Two covers are needed per product, 200,000 a year, to hide the screw head and the nut at the ends of a tilt hinge. The hinge's friction is reset now and then, so each cover must come off with a fingernail or a small blade, and go back on many times.

Take the arm's side face as datum. From it stands a round boss, 12.8 mm across and 3 mm high. Two ears on opposite sides of the boss measure 13.7 mm over both. Each is 3.5 mm wide, and they begin 1.3 mm above the face, with flats 12.3 mm apart below them. Screw head and nut reach up to 3.2 mm above the face, inside the boss's outline. A turntable passes 10.3 mm from the hinge's centre line. The cover carries no load except handling, indoors.

Repeated snapping asks for a plastic that bends without cracking, so the cap is polypropylene, injection moulded.

Its bore is 13.76 mm, just over the ears, and 3.5 mm deep, which clears the hardware by 0.3 mm. Near the rim a bead narrows it to 13.1 mm. The bead has to stretch by 0.3 mm at each ear only, since it clears the rest of the boss by 0.15 mm all round. Once past, it sits in the 1.3 mm space under the ears. Slopes on both sides of the bead let it go on and be prised off again, and also let it strip off the mould's core without a slide.

Outside, the cap is 16.8 mm across and 4.5 mm high, with a 1 mm top, 2 degrees of draft and a 0.8 mm rounded edge. At 8.4 mm radius it stays clear of the turntable.

With a plain rim the cap couldn't be taken off as the brief asks: it would lie flat on the arm's face all round, with no gap for a fingernail or a blade. The rim therefore has a notch 6 mm wide and 0.8 mm high, cut right through its wall and open towards the arm. So it still moulds without a slide, and no steel stands outside the wall to keep the bead from stretching off the core. The bead's upper slope, which holds the cap, begins 1 mm above the arm's face and stays whole; the cap is fitted with the notch beside an ear.

The part in CadQuery (millimetres):

```python
"""Hinge cap."""

import math
import cadquery as cq

DRAFT = 1
CAP_D, CAP_H, CAP_T, CAP_FILLET = 16.8, 4.5, 1, 0.8
CATCH_R = 6.85
NECK_L = 1.3
BARB = 0.3
NOTCH_W, NOTCH_H = 6, 0.8


def lean(height, angle=DRAFT):
    """How far a drafted wall of that height leans."""
    return height * math.tan(math.radians(angle))


cap = (
    cq.Workplane("XY")
    .circle(CAP_D / 2)
    .extrude(CAP_H, taper=2)
    .faces(">Z")
    .edges()
    .fillet(CAP_FILLET)
)

# The bead in its bore snaps behind the arm's ears; its slopes let it be prised off to set the hinge
bore, bead, depth = CATCH_R + 0.03, CATCH_R - BARB, CAP_H - CAP_T
cavity = (
    cq.Workplane("XZ")
    .polyline([
        (0, 0),
        (bore + BARB, 0),
        (bead, 0.7),
        (bead, NECK_L - BARB),
        (bore, NECK_L + bore - CATCH_R),
        (bore, depth - 0.3),
        (bore - 0.3, depth),
        (0, depth),
    ])
    .close()
    .revolve(360, (0, 0, 0), (0, 1, 0))
)
cap = cap.cut(cavity)

# A notch through the rim lets a fingernail or a blade in; it ends under the bead's upper slope
mouth, roof = NOTCH_W / 2, NOTCH_W / 2 - lean(NOTCH_H)
notch = (
    cq.Workplane("XZ")
    .polyline([(-mouth, 0), (mouth, 0), (roof, NOTCH_H), (-roof, NOTCH_H)])
    .close()
    .extrude(CAP_D)
)
cap = cap.cut(notch)

result = cap
```
